- Two of these hold a small video camera between the side walls of its housing on a racing quadcopter: 200 a year.
- Datum: the camera's side face, on its pivot axis; distances run outward, in mm.
- Camera: M2 thread, 4 deep, in a round face 5.4 across. It must turn for setting and then stay put.
- Screw: M2 x 6 cap head, 3.8 across and 2 high, on a spring washer 4.4 across and 0.5 thick. It is reached from outside.
- Housing wall: a hole 8 across with a flat 3.5 from the axis, from 2.5 to 4.2 out. Then a recess 10.3 across, open to the outer face about 5.9 out.
- In a knock the 5.5 g camera pulls with about 1 N, up to 10 mm off the axis, shared by the pair.
- Used outdoors in sun.

The mount has to stay still while its screw is turned, so its shank carries a flat that keys into the wall. It is 7.7 mm across in the 8 mm hole, which leaves 0.15 mm all round for print scatter.

The shank is 4.5 mm long and the wall's seat is 4.2 mm out, so the camera face sets the position and a 0.3 mm gap stays under the 9.5 mm head. Left dry, these gaps would let the camera slide 0.3 mm to either side and turn with its mounts, some 5° either way even when they sit centred. So both mounts are glued into the walls with the camera clamped between them; the glue stays off the camera, which must still turn for setting.

The screw clamps a 2 mm web against the camera. With the web and washer under its head, 3.5 mm of thread enters the 4 mm hole without bottoming. The head ends 1.2 mm below the outer face, and a flared mouth guides the key.

Holding 10 N mm by friction at two faces of 1.9 mm mean radius, with a friction factor of 0.2, takes about 13 N a screw, which is little for M2.

It is printed in PETG, solid and standing on its head, in 0.12 mm layers; the web bridges the 4.7 mm screw pocket.

The model, in CadQuery:

```python
"""Camera mount. z = 0 bears on the camera's side."""

import math

import cadquery as cq

M2_CLEAR = 2.2
MOUNT_D, MOUNT_SHANK_D, MOUNT_FLAT, MOUNT_SEAT_X, MOUNT_HEAD, MOUNT_WEB = 9.5, 8, 3.5, 14, 1.2, 2
MOUNT_PLAY = 0.3
SPRING_WASHER_D = 4.4
CAMERA_W = 19


def mount_shank(play=0):
    r, flat = (MOUNT_SHANK_D - play) / 2, MOUNT_FLAT - play / 2
    x = math.sqrt(r**2 - flat**2)
    return cq.Workplane("XY").moveTo(-x, flat).threePointArc((0, -r), (x, flat)).close()


seat = MOUNT_SEAT_X - CAMERA_W / 2
top, pocket = seat + MOUNT_HEAD, SPRING_WASHER_D / 2 + 0.15

shank = mount_shank(MOUNT_PLAY).extrude(seat).faces("<Z").edges().chamfer(0.3)
head = (
    cq.Workplane("XY", origin=(0, 0, seat))
    .circle(MOUNT_D / 2)
    .extrude(MOUNT_HEAD)
    .faces(">Z")
    .edges()
    .chamfer(0.3)
)
bore = (
    cq.Workplane("XZ")
    .polyline([(0, 0), (M2_CLEAR / 2, 0), (M2_CLEAR / 2, MOUNT_WEB), (pocket, MOUNT_WEB), (pocket, top - 1), (3.2, top), (0, top)])
    .close()
    .revolve(360, (0, 0), (0, 1))
)

result = shank.union(head).cut(bore)
```
